Behind a toy robot's thin, closed face sits a board with 36 lamps, six by six at 7.3 mm pitch, and each lamp should show as its own square of light. The gap between the board's front and the face's inner side is 4.3 mm; measured from the centre of the lamps, the 0.8 mm board has two locating holes of 2 mm at x = ±24.6, y = -14, and screw bosses 4 mm across stand at x = ±24.6, y = 0. The part that separates the lamps is clamped between board and face and carries no other load, and 50,000 are needed a year.

Light must not leak between neighbouring lamps, so walls fill the whole 4.3 mm gap and form 36 cells. White ABS reflects light back into each cell, and a straight-pull mould forms them all at once.

The walls are about 1.1 mm thick at the 7.3 mm pitch, which leaves cells a little over 6 mm square. The grid is 44.9 mm across and just passes between the screw bosses.

Two ears, 1.2 mm thick, carry 1.8 mm pegs into the board's holes with 0.1 mm of play a side. The pegs only locate the grid. The board's screws clamp it against the face, so it needs no fasteners of its own. The cells have 0.6° of draft to leave the core.

The model, in CadQuery:

```python
"""Light grid."""

import cadquery as cq

DRAFT = 0.6  # degrees, on ribs, bosses and hidden faces
RIB = 1.2
LEAD_IN = 0.3
FACE_Y = -19.5
FACE_WALL = 1.5
ROOM_Y = FACE_Y + FACE_WALL
GRID_CELLS = 6
GRID_PITCH = 7.3
GRID_WALL, GRID_PEG_D, GRID_PEG = 1.1, 1.8, (24.6, -14)
GRID_PEGS = [(s * GRID_PEG[0], GRID_PEG[1]) for s in (-1, 1)]
LAMP_Y = -13.7
LAMP_T = 0.8


def make_light_grid():
    """Square cells behind the face, one for each lamp; it stands on the lamp board."""
    size, depth = GRID_CELLS * GRID_PITCH + GRID_WALL, LAMP_Y - ROOM_Y
    cell = GRID_PITCH - GRID_WALL + 0.1
    outline = cq.Sketch().rect(size, size).vertices().fillet(1)
    ears = (
        cq.Workplane("XY")
        .center(0, GRID_PEG[1])
        .slot2D(2 * GRID_PEG[0] + 4, 4)
        .extrude(RIB)
        .cut(cq.Workplane("XY").rect(size - 1, size - 1).extrude(RIB))
    )
    cells = (
        cq.Workplane(cq.Plane((0, 0, depth), (1, 0, 0), (0, 0, -1)))
        .rarray(GRID_PITCH, GRID_PITCH, GRID_CELLS, GRID_CELLS)
        .rect(cell, cell)
        .extrude(depth, taper=DRAFT)
    )
    pegs = (
        cq.Workplane("XY")
        .pushPoints(GRID_PEGS)
        .circle(GRID_PEG_D / 2)
        .extrude(-LAMP_T - 0.5)
    )
    return (
        cq.Workplane("XY")
        .placeSketch(outline)
        .extrude(depth, taper=DRAFT)
        .union(ears)
        .cut(cells)
        .union(pegs)
        .faces("<Z")
        .edges()
        .chamfer(LEAD_IN)
    )


result = make_light_grid()
```
